At each end of a ball-guided carriage, this part turns the balls round and spreads the grease; 6,000 a year. Datum: x from the carriage's end face, y from the mid-plane, z from the bed. Balls of 6.35 mm arrive at y ±30.25, z 24, and go back at y ±19.25. Half-spools of 3.5 mm radius, 9 mm high, form the inside of each turn. The rail's tracks have a root relief 2 mm wide that ends at y ±34.0. A 15 mm screw with its own ball nut passes at z 32. Two plastic deflectors, which turn that nut's balls, stand 0.04 mm proud of the carriage's end face, and this part clamps them; their gate marks lie at y 8.4, z 29.6 and at y -8.4, z 34.4. M4 screws at y ±24, z 35 clamp a seal plate outside, with 0.8 mm steel ears, 8 mm high, under it. The carriage has 3 mm peg holes at y ±21, z 16. Grease enters through an M4 nipple at y 17, z 39. Buffers at y ±17, z 22 press with 537 N each. The rail's channel is 62 mm wide with its floor at z 10.

Curved ball tunnels, ducts and pegs in one piece call for moulding. Acetal slides well against steel balls. The parting lies at the outer face.

The turn's 5.5 mm radius and 6.7 mm tunnel reach 8.85 mm deep, so 11 mm of thickness has room for a 1.6 mm wall behind it. A tongue 1.6 mm wide runs in each track's relief with 0.2 mm at its sides and lifts the balls off along their tangent.

The outer side is cored to a 2 mm floor with 1.6 mm ribs, which avoids thick lumps that would sink. Ribs at y ±14.5 stand behind the buffers and take their thrust to the carriage, clear of the ball turns.

Grease ducts, 1.6 mm wide and 0.8 mm deep, lie open in the inner face, and the carriage closes them. From a fork, three ducts of about 19 mm lead to both turns and the screw, so each gets a like share. Beds 0.8 mm deep take the steel ears.

The part in build123d (millimetres):

```python
"""End cap. x = 0 is the face that lies on the block."""

import math
from build123d import *

AXIS_Z = 32
TRACK_Y = 30.25
TRACK_Z = 24
TURN_R = 5.5
GUIDE_RETURN_D = 6.7
TRACKS, TURN_Y = [(-TRACK_Y, TRACK_Z), (TRACK_Y, TRACK_Z)], TRACK_Y - TURN_R
GUIDE_RETURN_Y = TRACK_Y - 2 * TURN_R
BALL_CIRCLE_R = 7.875
BLOCK_L = 75
BLOCK_W = 60
BLOCK_Z, WAIST_Y, WAIST_Z, BLOCK_CHAMFER = 12.5, 29.5, 30.5, 5
NUT_RETURN_R = 12.5
NOTCH_U = 7.2
NOTCH_W = 5
NOTCH_DEPTH = 13
DEFLECTOR_NIP = 0.04
LIFT_ANGLE = math.degrees(math.acos(BALL_CIRCLE_R / NUT_RETURN_R))
NOTCH_X = BLOCK_L / 2 - NOTCH_DEPTH
DEFLECTOR_L = NOTCH_DEPTH + DEFLECTOR_NIP
DEFLECTOR_GATE = (NOTCH_X + DEFLECTOR_L, NOTCH_U, NOTCH_W)
CAP_T, CAP_TOP = 11, 44
CAP_BORE, CAP_HOLE_D, CAP_WALL, CAP_RIB, CAP_DRAFT = 15.7, 4.3, 2, 1.6, 0.7
CAP_SCREW_Y = 24
CAP_SCREW_Z = 35
CAP_SCREWS = [(-CAP_SCREW_Y, CAP_SCREW_Z), (CAP_SCREW_Y, CAP_SCREW_Z)]
PEG_Y = 21
PEG_Z = 16
PEG_D = 2.95
PEG_L = 2
SCOOP_R, SCOOP_FROM, SPOOL_R, SPOOL_H, SPOOL_PLAY = 2.9, 4.5, 3.5, 9, 0.1
GATE_ROOM_W, GATE_ROOM_DEPTH = 2.4, 0.6  # reliefs in the cap clear the gate marks of deflectors and return guides
TONGUE_W, TONGUE_REACH, TONGUE_FROM = 1.6, 3.55, 2  # the scoop's tongue runs in the rail's relief, and takes the balls off along their tangent
PORT_Y = 17
PORT_Z = 39
DUCT_W, DUCT_DEPTH, FORK, BRANCH_Y = 1.6, 0.8, (0, 16), 11
DUCTS = [[(PORT_Y, PORT_Z), (19.5, 36.5), (19.5, 32), FORK], [FORK, (-BRANCH_Y, 25), (0, AXIS_Z)], *[[FORK, (s * BRANCH_Y, FORK[1]), (s * GUIDE_RETURN_Y, TRACK_Z)] for s in (-1, 1)]]
PLATE_INSET = 1
BUFFER_RIB_Y = 14.5  # a rib of the cap under each buffer takes its thrust to the block, past the balls' turn
STRIP_T, STRIP_H, STRIP_R = 0.8, 8, 0.8
ON_AXIS = Pos(0, 0, AXIS_Z)
NOTCHES = [ON_AXIS * Rot(0, end, 0) * Rot(start - LIFT_ANGLE, 0, 0) for end in (0, 180) for start in (0, 180)]


def mirrored(half):
    """A closed outline from its +y half."""
    return half + [(-y, z) for y, z in reversed(half)]


def facing(x, way, spots):
    """Places at (y, z) on the face at x, which looks along way (1 or -1)."""
    return [Plane((x, y, z), x_dir=(0, 1, 0), z_dir=(way, 0, 0)).location for y, z in spots]


def turned(outline):
    """A solid of revolution about z from (radius, z) corners."""
    return Solid.revolve(Face(Wire.make_polygon([(r, 0, z) for r, z in outline])), 360, Axis.Z)


def block_section(top, inset=0.0):
    """The outline that block and end cap share, each up to its own top."""
    waist, bottom, step = WAIST_Y - inset, BLOCK_Z + inset, BLOCK_W / 2 - WAIST_Y
    return mirrored([(waist - BLOCK_CHAMFER, bottom), (waist, bottom + BLOCK_CHAMFER), (waist, WAIST_Z), (waist + step, WAIST_Z), (waist + step, top - inset)])


def cap_blank():
    """The end cap's outer shape, with the two scoops and their tongues that run in the rail's tracks."""
    with BuildPart(mode=Mode.PRIVATE) as blank:
        with BuildSketch(Plane.YZ.offset(CAP_T)):
            Polygon(*block_section(CAP_TOP), align=None)
        extrude(amount=-CAP_T, taper=CAP_DRAFT)
        with BuildSketch(Plane.YZ.offset(CAP_T)):
            with Locations(TRACKS):
                Circle(SCOOP_R)
        extrude(amount=SCOOP_FROM - CAP_T, taper=CAP_DRAFT)
        with BuildSketch(Plane.YZ.offset(CAP_T)):
            with Locations(TRACKS):
                Rectangle(2 * TONGUE_REACH, TONGUE_W)
        extrude(amount=TONGUE_FROM - CAP_T, taper=CAP_DRAFT)
    return blank.part


def cap_pin(d):
    """The room of a core pin through the end cap, d across at the block."""
    return turned([(0, 0), (d / 2 + CAP_T * math.tan(math.radians(CAP_DRAFT)), 0), (d / 2, -CAP_T), (0, -CAP_T)])


def cap_hollow():
    """What is cored out from the outer face, under the seal plate: all but the rim, the bosses, their ribs and the housings of the turns."""
    depth, turn_r, turn_h = CAP_T - CAP_WALL, TURN_R + GUIDE_RETURN_D / 2 + CAP_RIB, GUIDE_RETURN_D / 2 + CAP_RIB
    with BuildPart(mode=Mode.PRIVATE) as hollow:
        with BuildSketch(Plane.YZ.offset(CAP_T)) as inside:
            Polygon(*plate_outline(CAP_WALL), align=None)
            fillet(inside.vertices(), CAP_WALL / 2)
        extrude(amount=-depth, taper=CAP_DRAFT)
        with BuildSketch(Plane.YZ.offset(CAP_WALL)):
            with Locations((0, AXIS_Z)):
                Circle(CAP_BORE / 2 + CAP_WALL)
            with Locations([(s * (CAP_SCREW_Y + CAP_WALL), CAP_SCREW_Z) for s in (-1, 1)]):
                SlotCenterToCenter(2 * CAP_WALL, CAP_HOLE_D + 2 * CAP_RIB)
            with Locations((PORT_Y, PORT_Z + CAP_WALL)):
                SlotCenterToCenter(2 * CAP_WALL, 4 + 2 * CAP_RIB, rotation=90)
        extrude(amount=depth, taper=CAP_DRAFT, mode=Mode.SUBTRACT)
        with BuildSketch(Plane.YZ.offset(CAP_WALL)):
            with Locations([(y, AXIS_Z) for y in (-BUFFER_RIB_Y, 0, BUFFER_RIB_Y)]):
                Rectangle(CAP_RIB, CAP_TOP)
            SlotCenterPoint(((PORT_Y + CAP_SCREW_Y) / 2, (PORT_Z + CAP_SCREW_Z) / 2), CAP_SCREWS[1], 2 * CAP_RIB)
        extrude(amount=depth, taper=CAP_DRAFT, mode=Mode.SUBTRACT)
        with Locations((0, -TURN_Y, TRACK_Z), (0, TURN_Y, TRACK_Z)):
            half = [(0, SPOOL_H / 2 + CAP_RIB), (turn_r - 3, turn_h - 0.5), (turn_r, turn_h - 3)]
            add(turned(half + [(r, -z) for r, z in reversed(half)]), mode=Mode.SUBTRACT)
    return hollow.part


def plate_outline(inset=PLATE_INSET):
    side, bottom = WAIST_Y - inset, BLOCK_Z + inset
    return mirrored([(side - BLOCK_CHAMFER, bottom), (side, bottom + BLOCK_CHAMFER), (side, CAP_TOP - inset)])


blank, hollow, gate = cap_blank(), cap_hollow(), (NOTCHES[0] * Pos(DEFLECTOR_GATE)).position
with BuildPart() as cap:
    add(blank)
    add(hollow, mode=Mode.SUBTRACT)
    with Locations((0, -TURN_Y, TRACK_Z), (0, TURN_Y, TRACK_Z)):  # the outer half of each turn, and the seat of its return guide
        Torus(TURN_R, GUIDE_RETURN_D / 2, mode=Mode.SUBTRACT)
        Cylinder(TURN_R, GUIDE_RETURN_D, mode=Mode.SUBTRACT)
        Cylinder(SPOOL_R + SPOOL_PLAY, SPOOL_H + 2 * SPOOL_PLAY, mode=Mode.SUBTRACT)
        Cylinder(GATE_ROOM_W / 2, SPOOL_H + 2 * (SPOOL_PLAY + GATE_ROOM_DEPTH), mode=Mode.SUBTRACT)
    with BuildSketch(Plane.YZ):  # relief over the gates of both deflectors
        SlotCenterPoint((0, AXIS_Z), (gate.Y, gate.Z), GATE_ROOM_W)
    extrude(amount=GATE_ROOM_DEPTH, mode=Mode.SUBTRACT)
    with Locations(facing(CAP_T, 1, [(0, AXIS_Z)])):
        add(cap_pin(CAP_BORE), mode=Mode.SUBTRACT)
    with Locations(facing(CAP_T, 1, CAP_SCREWS)):
        add(cap_pin(CAP_HOLE_D), mode=Mode.SUBTRACT)
    with Locations(facing(CAP_T, 1, [(PORT_Y, PORT_Z)])):
        Hole(4 / 2)  # M4 for the grease nipple or its plug
    with BuildSketch(Plane.YZ.offset(CAP_T)):  # beds for the ears of the top seal strips
        with Locations([(s * (CAP_SCREW_Y + STRIP_H), CAP_SCREW_Z) for s in (-1, 1)]):
            SlotCenterToCenter(2 * STRIP_H, STRIP_H + 0.3)
    extrude(amount=-STRIP_T, mode=Mode.SUBTRACT)
    with Locations([Pos(CAP_T - STRIP_T, s * BLOCK_W / 2, CAP_SCREW_Z) * Rot(0, 0, 45) for s in (-1, 1)]):
        Box(1.5 * STRIP_R, 1.5 * STRIP_R, STRIP_H + 0.3, mode=Mode.SUBTRACT)
    with BuildSketch(Plane.YZ):  # grease ducts, closed by the block's face
        for a, b in [leg for duct in DUCTS for leg in zip(duct, duct[1:])]:
            SlotCenterPoint(tuple((p + q) / 2 for p, q in zip(a, b)), b, DUCT_W)
    extrude(amount=DUCT_DEPTH, mode=Mode.SUBTRACT)
    with BuildSketch(Plane.YZ):
        with Locations((-PEG_Y, PEG_Z), (PEG_Y, PEG_Z)):
            Circle(PEG_D / 2)
    extrude(amount=-PEG_L, taper=2 * CAP_DRAFT)

result = cap.part
```
